A vacuum oven's chamber is heated through its walls by upright strip heaters. Under each front heater lie two of these parts, one above mid-height and one below. Each spreads 200 W over its half of the side wall and onto roof or floor.

Measured from the heater's centreline at mid-height:

- Chamber: stainless, 5 mm wall, 366 mm square outside, true to 2 mm, corner radius 13 mm.
- Ribs: faces 99 mm either side, with weld beads.
- Heater: 38 x 305 mm.
- M6 studs with 7.5 mm flanges: at heights 0 and ±95 mm, 29 mm either side; at +140 mm on the centreline; on roof and floor, 100 mm from the chamber's middle.
- One heater also has M4 studs with 5.5 mm flanges, 45 mm above and below, 78 mm to one side.
- One shape must fit all four places.
- Heater after a double fault: about 456 °C.
- Quantity: 2,400 a year.

A bare steel wall would be hot under the heater and cool elsewhere. A 4 mm sheet of soft aluminium 1050 carries 4 × 220 against the wall's 5 × 16, about eleven times as much. It is laser cut and bent once.

The angle covers the side wall from mid-height to the corner, then has a 150 mm leg on roof or floor. The bend, 4 mm inside, is sharper than the chamber's 13 mm corner, so both legs lie flat. It stops 2 mm short of mid-height, so two of them can seat in their corners whatever the chamber's exact size.

A width of 186 mm leaves 6 mm to each rib for the welds.

It is pushed on from the side, so the stud on roof or floor enters an open 10 mm slot. The other M6 holes are 10 mm too, which leaves 1.25 mm round the flanges for growth. An 8 mm hole on each side, for the M4 studs, makes one part fit all four corners.

The model, in FreeCAD:

```python
"""Front spreader."""

import math

import FreeCAD as App
import Part
from FreeCAD import Vector

BORE = 356
WALL = 5
SHELL = BORE + 2 * WALL
RIB_T = 12
RIB_PITCH = 210
HEATER_HOLE_Z = 140
SPREADER_T, SPREADER_WING, SPREADER_GAP, SPREADER_STUD_X = 4, 150, 6, 100  # the gap clears the ribs' welds
SPREADER_SPLIT = 4  # between a spreader's upper and lower angle: it takes up the chamber's tolerance of 2 either way
SPREADER_W = RIB_PITCH - RIB_T - 2 * SPREADER_GAP
SPREADER_OUT = SHELL / 2 + SPREADER_T
SPREADER_HOLE = {4: 8, 6: 10}
BRACE_SPAN = 58
BRACE_ZS = (-95, 0, 95)
BULB_BESIDE = 60
BULB_STUD_PITCH = 90
CLIP_REACH = 18
X, Y, Z = Vector(1, 0, 0), Vector(0, 1, 0), Vector(0, 0, 1)
SIDES = (-1, 1)


def spreader(rear):
    """An angle of soft sheet round one corner of the chamber, whose axis is z; its heater lies on z = 0, and it ends at z = rear. It is pushed into its corner
    and its nuts draw it onto both walls, whatever the chamber's size. Two lie under each heater, parted where no heat crosses."""
    t, length = SPREADER_T, rear + SPREADER_W / 2
    out, low, tip = SPREADER_OUT, SPREADER_SPLIT / 2, SPREADER_OUT - SPREADER_WING
    bend = out - 2 * t  # the bend's centre, in x and y; its inner radius is t

    def p(x, y):
        return Vector(x, y, rear - length)

    def arc(start, radius, end):
        middle = bend + radius * math.sqrt(0.5)
        return Part.Arc(start, p(middle, middle), end).toShape()

    def line(start, end):
        return Part.LineSegment(start, end).toShape()

    profile = Part.Wire([
        line(p(out, low), p(out, bend)),
        arc(p(out, bend), 2 * t, p(bend, out)),
        line(p(bend, out), p(tip, out)),
        line(p(tip, out), p(tip, out - t)),
        line(p(tip, out - t), p(bend, out - t)),
        arc(p(bend, out - t), t, p(out - t, bend)),
        line(p(out - t, bend), p(out - t, low)),
        line(p(out - t, low), p(out, low)),
    ])
    angle = Part.Face(profile).extrude(Z * length)

    r = SPREADER_HOLE[6] / 2
    places = [(y, s * BRACE_SPAN / 2) for y in BRACE_ZS[1:] for s in SIDES] + [(HEATER_HOLE_Z, 0)]
    for y, z in places:
        angle = angle.cut(Part.makeCylinder(r, t, Vector(out - t, y, z), X))

    # an open slot, as it slides on from the side
    a, b = Vector(SPREADER_STUD_X, 0, -r), Vector(SPREADER_STUD_X, 0, r)
    slot = Part.Wire([
        line(Vector(0, 0, -r), a),
        Part.Arc(a, Vector(SPREADER_STUD_X + r, 0, 0), b).toShape(),
        line(b, Vector(0, 0, r)),
        line(Vector(0, 0, r), Vector(0, 0, -r)),
    ])
    return angle.cut(Part.Face(slot).extrude(Y * out))


plate = spreader(SPREADER_W / 2)
for s in SIDES:
    place = Vector(SPREADER_OUT - SPREADER_T, BULB_STUD_PITCH / 2, s * (BULB_BESIDE + CLIP_REACH))
    plate = plate.cut(Part.makeCylinder(SPREADER_HOLE[4] / 2, SPREADER_T, place, X))

result = plate
Part.show(result)
```
